Four batteries sit in a row along the middle of a vehicle frame and need a floor that also keeps them from shifting sideways. Each is 170 mm long, 260 wide, 210 high and weighs 20 kg; gaps of 6 mm separate them.

The frame offers three cross tubes, 38 mm wide, with level tops. From the first one's centreline, the others are at 380 and 760 mm. The row is centred on the middle tube. Bearing supports rise above the tubes on both sides, 292 mm apart at their closest. Foam 6 mm thick goes between the batteries' sides and whatever holds them.

At the first and last tubes, three vertical M8 fasteners pass through your part: on the centreline and 80 mm to each side. Allow for jolts of 3 g and some damp. Five a year.

A flat sheet would carry the weight badly. The row weighs 1.12 N per mm, which over a 380 mm span gives 20 N m. In flat 2.28 mm sheet that is 85 MPa standing and about 250 in a 3 g jolt, past the yield of 5052-H32.

So both long edges are folded up 34 mm. The same sheet as a channel sees 13 MPa standing and 39 in the jolt, and the lips are also the side stops. Inside they are 272 mm apart: the 260 mm battery plus two foams. Outside they measure 276.6 mm, which fits between the bearing supports.

The length is 798 mm, to the outer edges of the end tubes, so all three tubes support it fully. Six 9 mm holes pass the fasteners. Laser cutting and two parallel bends make it without tooling, and powder coating covers it.

The part in build123d (millimetres):

```python
"""Battery tray, drawn on its side: up is -X, and the floor's underside is at x = 34. The length runs along Y, with the first tube's centreline at y = 380.
The origin is on the outer top edge of one lip, halfway along."""

from dataclasses import dataclass
from math import atan2, cos, degrees, dist, radians, sin, tan
from build123d import *

def polar(point, length, angle):
    return point[0] + length * cos(radians(angle)), point[1] + length * sin(radians(angle))


def heading(a, b):
    return degrees(atan2(b[1] - a[1], b[0] - a[0]))


@dataclass
class Tube:
    """A sawn length of box section between two points of its frame's plane."""
    section: tuple  # width in the plane, depth across it, wall
    start: tuple
    end: tuple
    cuts: tuple = (None, None)  # directions of the two cuts in the plane; None is square
    holes: tuple = ()  # (distance from the start, diameter, walls)
    bevel: float = 0  # of the first cut, out of the plane

    def __post_init__(self):
        self.length, self.heading = dist(self.start, self.end), heading(self.start, self.end)
        self.mitres = [0 if cut is None else (self.heading - cut) % 180 - 90 for cut in self.cuts]
        self.place = Pos(*self.start) * Rot(0, 0, self.heading)


@dataclass
class Fold:
    """A strip with parallel bends. Legs are measured on the underside, to the sharp corners; a positive angle folds up."""
    thickness: float
    radius: float
    width: float
    legs: tuple
    angles: tuple
    holes: tuple = ()  # (leg, distance along it, place across, diameter, length if it is a slot)
    slots: float = 90  # the slots' angle to the legs

    def __post_init__(self):
        self.setbacks = [0, *((self.radius + self.thickness * (a > 0)) * tan(radians(abs(a)) / 2) for a in self.angles), 0]
        self.headings = [sum(self.angles[:k]) for k in range(len(self.legs))]
        self.points = [(0, 0)]
        for leg, way in zip(self.legs, self.headings):
            self.points.append(polar(self.points[-1], leg, way))

    def at(self, leg, along, across):
        x, z = polar(self.points[leg], along, self.headings[leg])
        return Pos(x, across, z) * Rot(0, -self.headings[leg], 0)


RAIL = 38
GA13 = 2.28
CLEAR = {3: 3.4, 4: 4.5, 5: 5.5, 6: 6.6, 8: 9, 10: 11, 12: 13.5}
FOAM = 6
CROSS_XS = (-555, -175, 205, 522)
BATTERY = (170, 260, 210)
TRAY_LIP = 34
STOP_BOLT_Y = 80
ROD_XS = (CROSS_XS[0], CROSS_XS[2])


def across(section, half, holes=()):
    return Tube(section, (0, -half), (0, half), holes=[(half + y, d, walls) for y, d, walls in holes])


TRAY_HOLE_YS = (-STOP_BOLT_Y, 0, STOP_BOLT_Y)
TRAY_W, TRAY_XS = BATTERY[1] + 2 * (FOAM + GA13), (ROD_XS[0] - RAIL / 2, ROD_XS[1] + RAIL / 2)
TRAY_X = sum(TRAY_XS) / 2
BATTERY_TRAY = Fold(GA13, 2.5, TRAY_XS[1] - TRAY_XS[0], (TRAY_LIP, TRAY_W, TRAY_LIP), (90, 90),
                    [(1, TRAY_W / 2 + y, TRAY_X - x, CLEAR[8], 0) for x in ROD_XS for y in TRAY_HOLE_YS])


def folded(spec):
    t, last = spec.thickness, len(spec.legs) - 1
    with BuildPart() as part:
        with BuildSketch(Plane.XZ):
            with BuildLine():
                for lift in (0, t):
                    ends = [[polar(polar(spec.points[k], s, way), lift, way + 90) for s in (spec.setbacks[k], leg - spec.setbacks[k + 1])]
                            for k, (leg, way) in enumerate(zip(spec.legs, spec.headings))]
                    for k, (a, b) in enumerate(ends):
                        Line(a, b)
                        if k < last:
                            TangentArc(b, ends[k + 1][0], tangent=polar((0, 0), 1, spec.headings[k]))
                Line((0, 0), (0, t))
                Line(spec.points[-1], polar(spec.points[-1], t, spec.headings[-1] + 90))
            make_face()
        extrude(amount=spec.width / 2, both=True)
        for leg, along, place, diameter, length in spec.holes:
            with BuildSketch(Plane(spec.at(leg, along, place))):
                SlotOverall(length, diameter, rotation=spec.slots) if length else Circle(diameter / 2)
            extrude(amount=t, mode=Mode.SUBTRACT)
    return part.part


def numbers(vector):
    return [round(v, 4) for v in vector]


def way(place, x=0, y=0, z=1):
    return numbers((place * Pos(x, y, z)).position - place.position)


result = folded(BATTERY_TRAY)
```
